Two of these push keys sit on each toy gamepad, which makes 100,000 a year. The key stands in a slot-shaped opening, 13.9 x 7.4 mm, in a wall 1.8 mm thick. A silicone mat pushes the key up with a round stem 4 mm across, in the middle; at rest the stem ends 1 mm below the wall's inner face. Pressing moves the key 0.8 mm. It must stay above the surface when pressed and must not fall out.

The key is a cap of 13.5 x 7 mm, with 0.2 mm of play all round, moulded in grey ABS so that the colour cannot wear off.

A flange 1 mm thick and 0.8 mm wide fills the height between the stem's top and the wall. It keeps the key in. The key is 4.4 mm high, so it stands 4.4 - 1 - 1.8 = 1.6 mm proud and still 0.8 mm when pressed. Its top edge is bevelled for the thumb.

From below it is hollowed 3 mm deep, with walls of about 1.1 mm, to keep the top free of sink marks. That hollow is wider than the mat's stem, which would otherwise slip inside. A cross of two ribs in the middle therefore reaches down to the flange's level and rests on the stem.

A solid post, 2.4 mm thick under a top of 4.4 - 3 = 1.4 mm, would itself leave a sink mark in the middle of the key. Each rib is 3 mm long and 0.8 mm thick where it meets the top, which is 57% of the top's thickness. The hollow and the ribs have 1° of draft, 0.05 mm a side over their 3 mm, to come off the core cleanly. At its lower end each rib therefore measures 2.9 x 0.7 mm, and the cross lies wholly on the 4 mm stem.

The part in build123d (millimetres):

```python
"""Oval key."""

import math
from build123d import *

def polar(centre, r, angle):
    return centre[0] + r * math.cos(math.radians(angle)), centre[1] + r * math.sin(math.radians(angle))


def sector(inner, outer, span, web=0.0):
    """A piece of a ring about the origin, its middle on +x."""
    with BuildSketch() as shape:
        Circle(outer)
        Circle(inner, mode=Mode.SUBTRACT)
        tip = (web / 2 / math.sin(math.radians(span / 2)), 0)
        Polygon(tip, polar(tip, 60, -span / 2), polar(tip, 60, span / 2), align=None, mode=Mode.INTERSECT)
        fillet(shape.vertices(), 0.7)
    return shape.face()


KEY_WHEEL, KEY_RADII, KEY_WEB = 37.8, (6.6, 18.8), 2.3  # middle of a round pad; its centre key, its rim; between two keys
BAR_KEY, BAR_KEYS, BAR_Z = (13.6, 6.4), (19.6, 35.4), -26.2
OVAL_KEY, OVAL_AT, OVAL_TILT = (13.5, 7), (49.5, -25.5), 10
DOME = (0, 2.4)
DOME_D = 18
KEY_FLANGE = 0.8
KEY_H = 4.4


def round_key(d):
    return Face(Wire.make_circle(d / 2))


def bar_key():
    with BuildSketch() as shape:
        Rectangle(*BAR_KEY)
        fillet(shape.vertices().group_by(Axis.X)[-1], BAR_KEY[1] / 2 - 0.1)
        fillet(shape.vertices().group_by(Axis.X)[0], 0.7)
    return shape.face()


def oval_key():
    with BuildSketch() as shape:
        SlotOverall(*OVAL_KEY)
    return shape.face()


def swollen(shape, by):
    return Face(shape.outer_wire().offset_2d(by))


SECTOR_AT = (KEY_RADII[0] + KEY_WEB + KEY_RADII[1]) / 2
KEYS = {  # name: outline, where its stem lies along x, and (y, z), turn of each copy
    "Sector key": (lambda: sector(KEY_RADII[0] + KEY_WEB, KEY_RADII[1], 90, KEY_WEB), SECTOR_AT, [((way * KEY_WHEEL, 0), turn) for way in (-1, 1) for turn in range(0, 360, 90)]),
    "Centre key": (lambda: round_key(2 * KEY_RADII[0]), 0, [((way * KEY_WHEEL, 0), 0) for way in (-1, 1)]),
    "Bar key": (bar_key, 0, [((way * y, BAR_Z), 90 - 90 * way * out) for way in (-1, 1) for y, out in zip(BAR_KEYS, (-1, 1))]),
    "Oval key": (oval_key, 0, [((way * OVAL_AT[0], OVAL_AT[1]), 90 + way * OVAL_TILT) for way in (-1, 1)]),
    "Power key": (lambda: round_key(DOME_D), 0, [(DOME, 0)])}


def make_key(name):
    shape, stem, _ = KEYS[name]
    lean = 3 * math.tan(math.radians(1))  # draft of the hollow and its ribs, over their 3 mm
    with BuildPart() as key:
        loft([Pos(0, 0, z) * swollen(shape(), -inset) for z, inset in ((0, 0.01), (KEY_H - 0.45, 0.08), (KEY_H, 0.5))], ruled=True)
        extrude(swollen(shape(), KEY_FLANGE), 1, dir=(0, 0, 1))
        loft([Pos(0, 0, z) * swollen(shape(), -inset) for z, inset in ((0, 1.1), (3, 1.1 + lean))], ruled=True, mode=Mode.SUBTRACT)
        for long, wide in ((3, 0.8), (0.8, 3)):  # crossed ribs rest on the mat's stem; a solid post would leave a sink mark
            loft([Pos(stem, 0, z) * Face.make_rect(long - 2 * inset, wide - 2 * inset) for z, inset in ((0, lean), (3, 0))], ruled=True)
    return key.part


sector_key, centre_key, bar_key_, oval_key_ = (make_key(name) for name in list(KEYS)[:4])

result = oval_key_
```
